Background: the dome of a pool robot has a mark from its mould in the middle of its top. A coloured panel hides it.

Requirements:
- It lies in a recess of 101.6 x 83.6 mm with 3.3 mm corners, 1.2 mm deep. The recess floor is domed, with radii of about 210 along and 305 across.
- Four slots, 6.6 x 2.6 mm, go through that floor, centred 30 mm from the middle along and 40.4 across. Under the dome, beside each slot, a ledge faces down, about 10 mm below the recess floor; its edge is 41.95 mm from the middle line.
- It goes on by hand without tools and stays on in use.
- No load but handling. Sun, chlorinated water.
- 100,000 a year.

Four ledges under the dome invite hooks, so the panel snaps in and needs no screws or glue. It is moulded in ASA, which keeps its colour in the sun.

The plate is 1.75 mm thick and follows the domed floor with 0.05 mm of room, so it doesn't rock. Its top stands 0.6 mm above the dome around it. At the edge there is a gap of about 0.3 mm.

Each hook is 5.6 mm wide and about 1.1 thick, and catches its ledge by 0.6 mm. To pass the slot it bends about 0.9 mm over a length of 10, a strain of 1.5 × 1.1 × 0.9 / 10² = 1.5 %, which ASA takes.

The barbs point outward and stand just beyond the panel's edge. The upper half of the mould can reach their catching faces directly, and no slides are needed.

The model, in CadQuery:

```python
"""Top panel, in its place on the robot: x along, y across, z up from the ground. Around the panel the dome stands 3.5 above the surface of crown(0)."""

import math
import cadquery as cq

DRAFT = 1.0
DOME_PLAN = (162, 136, 700, 1200, 58)
CROWN_Z, RIDGE_R, CROSS_R = 164.5, 208, 303  # height, and radii of the crown along and across
SHOULDER_Y, SHOULDER_DROP, CORNER_LIFT = 135, 30, 140
PANEL, PANEL_SEAT, PANEL_WALL = (101, 83, 3), 2.3, 1.8
PANEL_Z, HOOK_X, HOOK_WIDTH, PANEL_CATCH_Z = 156, 30, 5.6, 152
BARB = 0.6


def pane(width, height, radius, grow=0):
    """A rectangle with round corners, grown all round by grow."""
    return cq.Sketch().rect(width + 2 * grow, height + 2 * grow).vertices().fillet(radius + grow)


def crown_height(x, y):
    along = RIDGE_R - math.sqrt(RIDGE_R ** 2 - x ** 2)
    across = y ** 2 / (2 * CROSS_R) + SHOULDER_DROP * abs(y / SHOULDER_Y) ** 7
    return CROWN_Z - along - across + along * across / CORNER_LIFT


def crown(rise=0.0):
    """All that lies under the dome's top surface, which is moved outward by rise."""
    def spot(x, y):
        normal = cq.Vector(crown_height(x - 0.5, y) - crown_height(x + 0.5, y), crown_height(x, y - 0.5) - crown_height(x, y + 0.5), 1)
        return cq.Vector(x, y, crown_height(x, y)) + normal.normalized() * rise
    steps = [math.sin(k / 8) / math.sin(1) for k in range(-8, 9)]
    sections = [[spot((DOME_PLAN[0] + 12) * u, (DOME_PLAN[1] + 8) * v) for v in steps] for u in steps]
    surface = cq.Face.makeSplineApprox(sections, tol=0.01, minDeg=3, maxDeg=5)
    return cq.Workplane(obj=cq.Solid.extrudeLinear(surface, cq.Vector(0, 0, -200)))


def panel_hooks():
    return [(sx * HOOK_X, sy * PANEL[1] / 2) for sx in (-1, 1) for sy in (-1, 1)]


def make_top_panel():
    panel = (
        cq.Workplane("XY", origin=(0, 0, PANEL_Z))
        .placeSketch(pane(*PANEL, grow=0.1))
        .extrude(15, taper=DRAFT)
        .cut(crown(PANEL_SEAT + 0.05))
        .intersect(crown(PANEL_SEAT + PANEL_WALL))
    )
    # four hooks that snap under the dome
    for x, y in panel_hooks():
        s, root = int(math.copysign(1, y)), crown_height(x, y) + PANEL_SEAT + 0.9 - PANEL_CATCH_Z
        section = ((-1.2, root), (-0.9, -2.1), (0.2, -2.1), (0.45 + BARB, -0.5), (0.45 + BARB, -0.05), (0.2, -0.05), (-0.06, root))
        sides = (
            cq.Workplane(cq.Plane((x, y, PANEL_CATCH_Z + root), (1, 0, 0), (0, 0, -1)))
            .rect(HOOK_WIDTH, 6)
            .extrude(root + 3, taper=DRAFT)
        )
        hook = (
            cq.Workplane("YZ", origin=(x, 0, 0))
            .polyline([(y + s * u, PANEL_CATCH_Z + v) for u, v in section])
            .close()
            .extrude(HOOK_WIDTH, both=True)
            .intersect(sides)
        )
        panel = panel.union(hook)
    return panel


result = make_top_panel()
```
